The thumb bracket of a prosthetic hand swings in a recess of the palm. Leads and frame behind it must be hidden by a smooth hollow that catches neither skin nor dirt. 300 a year.

Datum: the swing axis; heights from the top of the wrist.
- The bracket is 23.2 mm wide, its lowest edge at 2.2 mm. It swings 90 degrees, from straight out at the side to straight forward.
- The frame's flat face is 14.5 mm behind the axis. It has M2 threads at 23.8 mm height, 1 mm outward and 8 mm inward of the axis.
- A fixed bearing block hangs over the bracket, its underside at 21.2 mm. The drive above it starts at 26.8 mm and ends 5 mm outward of the axis. Beyond that end the palm's opening rises to 36.8 mm.
- The palm's liner stands 13.3 mm inward of the axis.
- Six leads leave the bracket 5.6 mm from the axis, at 12.6 mm height, and need a slack loop behind the hollow.

The hollow is the space that the bracket sweeps, plus a little. Its half width is 11.6 mm, so the side wall lies 11.9 mm inward of the axis and the floor 12.2 mm behind it. Between them the surface curves round, with no corner for dirt.

Such a free shape with thin walls would need a costly mould for 300 a year. Laser-sintered PA12 needs none. The side wall is 1.1 mm thick, which fits before the liner, and the floor is 1.7 mm.

A slot of 5.5 × 8 mm behind the bracket's hub lets the leads through to their loop. The roof ends 0.25 mm under the bearing block. A 1.5 mm flange rises behind the block, flat on the frame, with two 2.4 mm holes for the screws. Once the drive is fitted, the block hides them.

The part in build123d (millimetres):

```python
"""Thumb well. Closes the recess with a smooth hollow. The slack of the thumb's leads lies behind it, and its flange behind the bearing block.

The origin is the hand's: the swing axis stands at x -26.5, y -11, and the top of the wrist lies at z 25.8. Outward is -X, forward is -Y.
"""

import math
from functools import cache
from build123d import *

CUT, KEEP = Mode.SUBTRACT, Mode.INTERSECT
X = Vector(1, 0, 0)
Y = Vector(0, 1, 0)
PRINT_PLAY = 0.25
ROOT_END = -5
SWING_AT = (-26.5, -11)
SWING_Z = 58.5
SWING_HALF = 5.9
BLOCK_X = (5.45, 11.5)
PALM = [(22.6, -25.5, 24, -14, 13, 2.2, 2.2, 0, 0), (24, -27.3, 26.8, -18, 16, 2.3, 2.3, 0, 0), (26, -29, 29, -21.2, 18.6, 2.5, 2.4, 0, 0), (29, -31, 30.8, -22.8, 20, 2.7, 2.5, 0, 0),
        (34, -33.4, 32.6, -23.2, 20.6, 3, 2.6, 0, 0.4), (41, -35.8, 34, -22.6, 20.6, 3.3, 2.7, 0.5, 2.2), (50, -38, 35.4, -20.6, 20.2, 3.7, 2.8, 2.8, 3.4),
        (56, -38.8, 36, -19, 19.7, 4, 2.8, 5.4, 3), (62, -39.1, 36.6, -17.6, 19.2, 4.3, 2.9, 5, 2), (69, -39.6, 37.1, -16.6, 18.5, 4.6, 3, 0.8, 0.8),
        (80, -40.3, 37.6, -16.3, 17.2, 5, 3.1, 0, 0.2), (90, -40.8, 37.8, -16.5, 15.8, 5, 3.3, 0, 0), (95, -40.7, 38, -15.7, 15, 5, 3.5, 0, 0), (99, -40.4, 38.2, -14.2, 14.5, 5, 3.6, 0, 0),
        (105, -40.2, 38, -13, 14.2, 5, 3.8, 0, 0), (118, -39.6, 37.6, -13, 13.8, 5, 3.8, 0, 0)]
PAD_X, PAD_SPREAD, HOLLOW_X, HOLLOW_SPREAD = -25, 15, 3, 15
SEAM_Y = 3
COVER_T = 1.2
LINER_T = 1.2
RECESS_X, RECESS_Z, NOTCH_TOP = -14.6, (27.2, 53.5), 62.6
WELL = [(-25, RECESS_X, RECESS_Z[0], 4), (-20, RECESS_X, 27.3, 4.5), (-16, -14.9, 27.3, 5.5), (-13, -16.1, 27.3, 6.5), (-11, -17.9, 27.3, 7), (-9.5, -20.4, 27.3, 6.8), (-8, -23, 27.3, 6),
        (-6, -25.4, 27.4, 5), (-3, -27.8, 27.6, 4.5), (-0.5, -30.2, 28, 4), (1.2, -33, 28.5, 3.5)]
WELL_BACK, WELL_WALL, WELL_FLANGE, WELL_SCREWS = 2.9, 1.1, 1.5, [(-27.5, 49.6), (-18.5, 49.6)]
WELL_TOP = SWING_Z - BLOCK_X[1] - PRINT_PLAY
WELL_SLOT = ((-7.5, -2), (33.5, 41.5))  # y and z of the way behind the hub by which the thumb's leads reach their loop
FRAME_Y = (3.5, 7)


def polar(radius, angle):
    return radius * math.cos(math.radians(angle)), radius * math.sin(math.radians(angle))


def both(half):
    return -half, half


def outline(corners):
    """A polygon; a corner's third number is its radius."""
    with BuildSketch() as sketch:
        Polygon(*[c[:2] for c in corners], align=None)
        for u, v, radius in (c for c in corners if len(c) == 3):
            fillet(sketch.vertices().sort_by_distance((u, v, 0))[0], radius)
    return sketch.sketch


def prism(axis, corners, span, mode=Mode.ADD):
    """An outline extruded over a span of X (corners in y, z), Y (x, z) or Z (x, y)."""
    plane = Plane.YZ if axis is X else Plane.XZ if axis is Y else Plane.XY
    extrude(Pos(axis * span[0]) * (plane * outline(corners)), span[1] - span[0], dir=axis, mode=mode)


def block(x, y, z, mode=Mode.ADD):
    with Locations((min(x), min(y), min(z))):
        Box(*(abs(b - a) for a, b in (x, y, z)), align=Align.MIN, mode=mode)


def rod(d, at, along, length, mode=Mode.ADD):
    with Locations(Plane(at, z_dir=along)):
        Cylinder(d / 2, length, align=(Align.CENTER, Align.CENTER, Align.MIN), mode=mode)


def hole(d, at, along, depth, lead_in=0.0):
    rod(d, at, along, depth, CUT)
    if lead_in:
        with Locations(Plane(at, z_dir=along)):
            Cone(d / 2 + lead_in, d / 2, lead_in, align=(Align.CENTER, Align.CENTER, Align.MIN), mode=CUT)


def section(z, x0, x1, y0, y1, mid, n_front, n_back, pad=0.0, hollow=0.0):
    """A level outline, widest at y = mid; n is 2 for an ellipse and more for a fuller shape."""
    edges = []
    for way, deep, n in ((1, y0 - mid, n_front), (-1, y1 - mid, n_back)):
        points = []
        for k in range(17):
            c, s = polar(1, k * 180 / 16)
            reach = (abs(c) ** n + abs(s) ** n) ** (-1 / n)
            x = (x0 + x1) / 2 - way * (x1 - x0) / 2 * c * reach
            relief = hollow * math.exp(-((x - HOLLOW_X) / HOLLOW_SPREAD) ** 2) - pad * math.exp(-((x - PAD_X) / PAD_SPREAD) ** 2)
            points.append(Vector(x, mid + (deep + relief * (way > 0)) * s * reach, z))
        edges.append(Edge.make_spline(points, [-Y * way * (points[1] - points[0]).length, Y * way * (points[-1] - points[-2]).length], parameters=list(range(17)), scale=False))
    return Wire(edges)


def skin(rows, count=36, section=section):
    """A smooth solid through rows of section(), taken at even steps on curves that never overshoot."""
    steps = [math.hypot(b[0] - a[0], 2 * max(abs(v - u) for u, v in zip(a[1:5], b[1:5]))) for a, b in zip(rows, rows[1:])]
    rates = [[(v - u) / h for u, v in zip(a, b)] for a, b, h in zip(rows, rows[1:], steps)]
    slopes = [rates[0], *([2 * p * q / (p + q) if p * q > 0 else 0 for p, q in zip(a, b)] for a, b in zip(rates, rates[1:])), rates[-1]]
    wires = []
    for i in range(count):
        s, k = i * sum(steps) / (count - 1), 0
        while k < len(steps) - 1 and s > steps[k]:
            s, k = s - steps[k], k + 1
        t, h = s / steps[k], steps[k]
        wires.append(section(*[(1 + 2 * t) * (1 - t) ** 2 * a + t * (1 - t) ** 2 * h * p + t * t * (3 - 2 * t) * b + t * t * (t - 1) * h * q
                               for a, b, p, q in zip(rows[k], rows[k + 1], slopes[k], slopes[k + 1])]))
    return Solid.make_loft(wires)


@cache
def palm_skin(inset=0.0):
    """The palm, or a surface that lies inset under it."""
    rows = []
    for k, (z, x0, x1, y0, y1, *rest) in enumerate(PALM):
        lift, side = ((1, 0.45), (0.85, 0.6), (0.65, 0.8), (0.3, 1))[k] if k < 4 else (0, 1)
        rows.append((z + inset * lift, x0 + inset * side, x1 - inset * side, y0 + inset * side, y1 - inset * side, 0, *rest))
    return skin(rows, 34)


@cache
def recess(grow=0.0):
    """The hollow in which the thumb's bracket swings."""
    low, high, x = RECESS_Z[0] - grow, RECESS_Z[1] + grow, RECESS_X + grow
    with BuildPart() as part:
        prism(Y, [(-48, low), (x, low, 4 + grow), (x, high, 2 + grow), (-30 + grow / 2, high, 6 - grow), (-35.6 + grow / 2, NOTCH_TOP + grow, 4 + grow), (-48, NOTCH_TOP + grow)], (-35, FRAME_Y[0]))
    return part.part


def well_section(y, x, z, radius):
    return Pos(0, y, 0) * (Plane.XZ * outline([(-50, z), (x, z, radius), (x, 70), (-50, 70)])).wire()


@cache
def well_hollow(wall=0.0):
    """The hollow, or what lies within a wall of it; the underside of that is level, a wall's thickness below the recess."""
    return skin([(y + wall, x + wall, RECESS_Z[0] - wall if wall else z, radius + wall) for y, x, z, radius in WELL], 24, well_section)


drive_end, (ys, zs) = SWING_AT[0] + ROOT_END - PRINT_PLAY, WELL_SLOT
with BuildPart() as floor:
    block((-50, drive_end), (WELL[-1][0], WELL_BACK), (RECESS_Z[0], NOTCH_TOP))
    add(recess(-PRINT_PLAY), mode=KEEP)
    add(palm_skin(), mode=KEEP)
with BuildPart() as part:
    add(well_hollow(WELL_WALL))
    block(both(50), both(30), (0, WELL_TOP), KEEP)
    add(palm_skin(COVER_T), mode=KEEP)
    add(well_hollow(), mode=CUT)
    block(both(50), (WELL[-1][0], SEAM_Y), (0, RECESS_Z[0] + PRINT_PLAY), CUT)
    prism(X, [(y, z, 1.5) for y, z in zip((*ys, *ys[::-1]), sorted(zs * 2))], (drive_end, RECESS_X), CUT)
    add(floor.part)
    block((drive_end - 1, RECESS_X - PRINT_PLAY), (FRAME_Y[0] - WELL_FLANGE, FRAME_Y[0]), (WELL_TOP - 3 * LINER_T, SWING_Z - SWING_HALF - PRINT_PLAY))
    add(Solid.make_box(RECESS_X - PRINT_PLAY - drive_end, 20, LINER_T, Plane((drive_end, FRAME_Y[0] - 20, WELL_TOP - LINER_T))) - well_hollow(WELL_WALL / 2))
    for x, z in WELL_SCREWS:
        hole(2.4, (x, FRAME_Y[0], z), -Y, WELL_FLANGE)

result = part.part
```
